- Closes the right side of a floor-standing machine's base and hides the screws under it. 60 a year.
- Datum: floor for heights, the tower's front face for depth, the machine's middle plane for width.
- Profile to follow: front face 400 ahead, 45° slope from there at 300 high up to the tower's front at 700, rear face 213.5 behind, lower edge of the front skirt at 134.5.
- The panel above has its face 390 from the middle plane and ends at 701 high; that edge must not show.
- Five studs with M4 threads end 398.5 from the middle plane, at (depth, height): 300 ahead, 156; 100 behind, 156; 192 behind, 330 and 650; 84.5 behind, 658. Each may be 0.7 off.
- Screw heads under the cover stand up to 393.
- Nothing may reach beyond 410.
- Knees and trolleys bump it indoors.

A panel of about 610 x 570 mm on five studs needs stiffness more than strength. I cut it by laser from 1.5 mm DC01 and fold a rim on all five edges, so it becomes a shallow pan; powder coat protects it.

The pan is 10 deep. With the sheet's inner face on the studs at 398.5, its outer face lies at 400 and the rim's edge at 390, level with the panel above. The inside clears the screw heads by 5.5 mm. The top edge stands at 705, so it laps the upper panel by 4 mm.

The folds stop 3.2 mm short of the square corners and 1.7 mm short of the two 45° ones, so neighbouring flanges don't meet in the press brake and need no welding. The screw holes are 5.5 for M4, which gives 0.75 mm each way for the studs' errors.

The model, in CadQuery:

```python
"""Right side cover: the left one, mirrored.
x runs to the rear from the tower's front, y up from the floor, and z outward from the cover's outer face, 400 from the machine's middle plane."""

import math
import cadquery as cq

SLOPE = 45  # of the profile, between the front face and the top
T = 1.5
BEND_R = 1.5
CORNER = T + BEND_R
SEAM = 0.5
COVER_DEPTH = 10
FRONT = -400
REAR = 212
SKIRT = 134.5
KNEE = 300
CREASE = 700
COVER_TOP = 705
SKIN_HOLE = 5.5  # for an M4 into a stud that may be 0.7 off
TUBE = 40
FRAME_Z = SKIRT + T
SILL_Z = FRAME_Z + TUBE / 2
REAR_POST_Y = REAR - TUBE / 2
DECK_W = -28
SLOPE_RAIL_W = DECK_W - T - 1.5 * TUBE
DECK = cq.Location((0, 0, CREASE), (1, 0, 0), SLOPE)


def spot(unit, *point):
    """A point of a unit, in the machine's frame."""
    return (unit * cq.Location(point)).toTuple()[0]


COVER_SPOTS = [(-300, SILL_Z), (100, SILL_Z), (REAR_POST_Y, 330), (REAR_POST_Y, 650), spot(DECK, 0, 30, SLOPE_RAIL_W)[1:]]


def setback(angle, t=T, r=BEND_R):
    """From a fold's corner line back to where its radius starts."""
    return (r + t * (angle > 0)) * math.tan(math.radians(abs(angle) / 2))


def fold(body, a, b, height, ends):
    """Folds a flange down along the pan's edge from a to b, with the pan to the left of it.
    ends: how far the flange stops short of a and b."""
    a, b = cq.Vector(*a), cq.Vector(*b)
    along, length = (b - a).normalized(), (b - a).Length
    inward = cq.Vector(0, 0, 1).cross(along)
    strip = (
        cq.Workplane(cq.Plane(origin=a, xDir=along, normal=(0, 0, 1)))
        .rect(length, CORNER, centered=False)
        .extrude(-T)
    )
    k = math.sqrt(0.5)
    flange = (
        cq.Workplane(cq.Plane(origin=a + along * ends[0], xDir=inward, normal=along))
        .moveTo(CORNER, 0)
        .threePointArc((CORNER * (1 - k), -CORNER * (1 - k)), (0, -CORNER))
        .lineTo(0, -height)
        .lineTo(T, -height)
        .lineTo(T, -CORNER)
        .threePointArc((CORNER - BEND_R * k, -CORNER + BEND_R * k), (CORNER, -T))
        .close()
        .extrude(length - ends[0] - ends[1])
    )
    return body.cut(strip).union(flange)


HALF_BEND = setback(SLOPE) + SEAM  # how far a flange stops short of a 45 degree corner

# A shallow pan
outline = [(FRONT, SKIRT), (REAR + T, SKIRT), (REAR + T, COVER_TOP), (COVER_TOP - CREASE, COVER_TOP), (FRONT, KNEE)]
insets = [CORNER + 0.2] * 3 + [HALF_BEND] * 2

cover = cq.Workplane("XY").polyline(outline).close().extrude(-T)
for k in range(5):
    cover = fold(cover, outline[k], outline[(k + 1) % 5], COVER_DEPTH, (insets[k], insets[(k + 1) % 5]))
cover = cover.cut(cq.Workplane("XY").pushPoints(COVER_SPOTS).circle(SKIN_HOLE / 2).extrude(-T))

result = cover
```
